If the controller fails, this piece ends the swing of a robot's shoulder by standing still in a cheek and meeting the end of a track in the turning link. The cheek is cast aluminium, 8.5 mm thick, with a 12 mm reamed hole 44 mm from the joint axis; beyond a 1.5 mm gap lies the track, 12.6 mm wide and 4 mm deep. Each end of the track holds a 5 mm polyurethane buffer, which is squeezed before the piece lands on metal; its pocket opens the middle 2.5 mm of the metal end. On the cheek's outer face a screwed-on flange has a lip of 39 mm radius with 1.5 mm of space under it, and once that flange is off the piece must come out by hand tools. The drive can push with 157 N m, and 300 pieces are needed a year.

The force is 157 / 0.044 = 3.6 kN, so I turn a solid pin in C45 and blacken it.

It reaches 3.5 mm into the 4 mm track, which leaves 0.5 mm above the floor. Less its chamfer, 3.2 mm bears on the track's end, on both sides of the buffer's pocket, at 3,570 / ((12 − 2.5) × 3.2) = 117 MPa. Bending where the pin leaves the cheek is 3,570 × 3.1 / 170 = 65 MPa, which is low for this steel.

The weak place is the cheek. Tilting loads the hole's inner edge to roughly 220 MPa, enough to bruise cast aluminium, so that is to be tested.

A 16 mm collar, 1.3 mm thick, fits under the flange's lip, which overlaps it by 3 mm. The pin needs no fastener of its own. Above the collar an 8 mm stub passes the lip with 1 mm to spare and ends 6 mm above the cheek, to be gripped when the pin is drawn.

The part in CadQuery (millimetres):

```python
"""Large stop pin."""

import cadquery as cq

GAP = 1.5  # between links that turn on each other
SLIDING = 0.03
CHEEK_T = 8.5
LARGE_STOP = dict(d=12, collar=16, stub=8)
STOP_REACH = 3.5
STOP_COLLAR_T = 1.3
STOP_TOP = 6


def stop_pin(d, collar, stub):
    """z = 0 under the collar; the stub is for drawing the pin out."""
    c, r, tip = 0.3, (d - SLIDING) / 2, -CHEEK_T - GAP - STOP_REACH
    return (
        cq.Workplane("XY", origin=(0, 0, tip))
        .circle(r)
        .extrude(-tip)
        .faces("<Z")
        .chamfer(c)
        .union(cq.Workplane("XY").circle(collar / 2).extrude(STOP_COLLAR_T))
        .union(cq.Workplane("XY").circle(stub / 2).extrude(STOP_TOP).faces(">Z").chamfer(c))
    )


result = stop_pin(**LARGE_STOP)
```
